A small camera on a warehouse cart's rear deck needs a foot that raises it and leads its cable down into the cart. Datum: upper face of the metal plate beneath the deck, at the camera's centre; x across, z up, in mm.

- Plate: 4 thick, with an opening of 14.5 (x) x 21.5, corners 3.5, and 3.4 holes at x = ±12.5. Its edges are laser cut and must not touch the cable.
- Deck: 3 thick, lying on the plate, with a round opening of 54.
- Camera: 36 square, 40 g, lens 13 above its base, cable straight down out of the middle of the base, M3 threads 10 deep at x = ±12.5. Lens wanted 30 to 45 above the plate.
- The cable's USB plug must pass, 11 x 18 free.
- Hands and cloths brush against it. 5 to 35 °C.
- 200 a year.

For 200 small parts a year, with a curved outside and a rectangular passage, a mould would not pay. Sintered PA12 needs none and is tough enough for knocks. It is painted afterwards.

The body is 24 mm high, which puts the lens 37 mm above the plate. Its foot is 52 mm across and leaves 1 mm to the deck's opening all round. The side rises straight for 5 mm, 2 mm above the deck, then curves in to a 34 mm neck under the camera.

An 11 x 18 mm passage runs right through for the plug. Below the foot it continues as a spigot with 1.5 mm walls, 5 mm long. That lines the plate's opening, ends 1 mm under it, and keeps the cable off the cut edge. It also stops the foot from turning.

Two 3.4 mm holes run the full height, so long M3 screws from below clamp plate, pedestal and camera together and need no thread in the plastic.

CAD program (build123d, mm):

```python
"""Camera pedestal."""

from build123d import *

DECK = 3
TOP_PLATE = 4
PEDESTAL_FOOT = 52
PEDESTAL_NECK = 34
PEDESTAL_HIGH = 24
PEDESTAL_WAY, PEDESTAL_LINING, PEDESTAL_SCREW_X = (11, 18), 1.5, 12.5  # passes the camera's USB plug; its spigot lines the top plate's hole
LEAD_IN = 0.5
CLEAR = {3: 3.4, 4: 4.5, 5: 5.5, 6: 6.6, 8: 9}
SIDES = (1, -1)
FLIP = Rot(180, 0, 0)


def holes(diameter, places, depth=12):
    """Holes from each place, depth along its -z."""
    with Locations(*[place * Pos(0, 0, -depth / 2) for place in places]):
        Hole(diameter / 2, depth / 2)


def windows(plane, size, corner, *centres, depth=12):
    """Round-cornered openings, cut both ways from a plane."""
    with BuildSketch(plane) as opening:
        with Locations(*centres):
            RectangleRounded(*size, corner)
    extrude(opening.sketch, amount=depth, both=True, mode=Mode.SUBTRACT)


PEDESTAL_HOLES = [Pos(s * PEDESTAL_SCREW_X, 0) for s in SIDES]

foot, neck = PEDESTAL_FOOT / 2, PEDESTAL_NECK / 2
with BuildPart() as pedestal:
    with BuildSketch(Plane.XZ):
        with BuildLine():
            Polyline((neck, PEDESTAL_HIGH), (0, PEDESTAL_HIGH), (0, 0), (foot, 0), (foot, DECK + 2))
            TangentArc((neck, PEDESTAL_HIGH), (foot, DECK + 2), tangent=(0, -1))
        make_face()
    revolve(axis=Axis.Z)
    with BuildSketch():
        RectangleRounded(*[size + 2 * PEDESTAL_LINING for size in PEDESTAL_WAY], 2 + PEDESTAL_LINING)
    extrude(amount=-TOP_PLATE - 1)
    chamfer(pedestal.edges().group_by(Axis.Z)[0], LEAD_IN)
    windows(Plane.XY, PEDESTAL_WAY, 2, (0, 0), depth=PEDESTAL_HIGH)
    holes(CLEAR[3], [p * FLIP for p in PEDESTAL_HOLES], PEDESTAL_HIGH)

result = pedestal.part
```
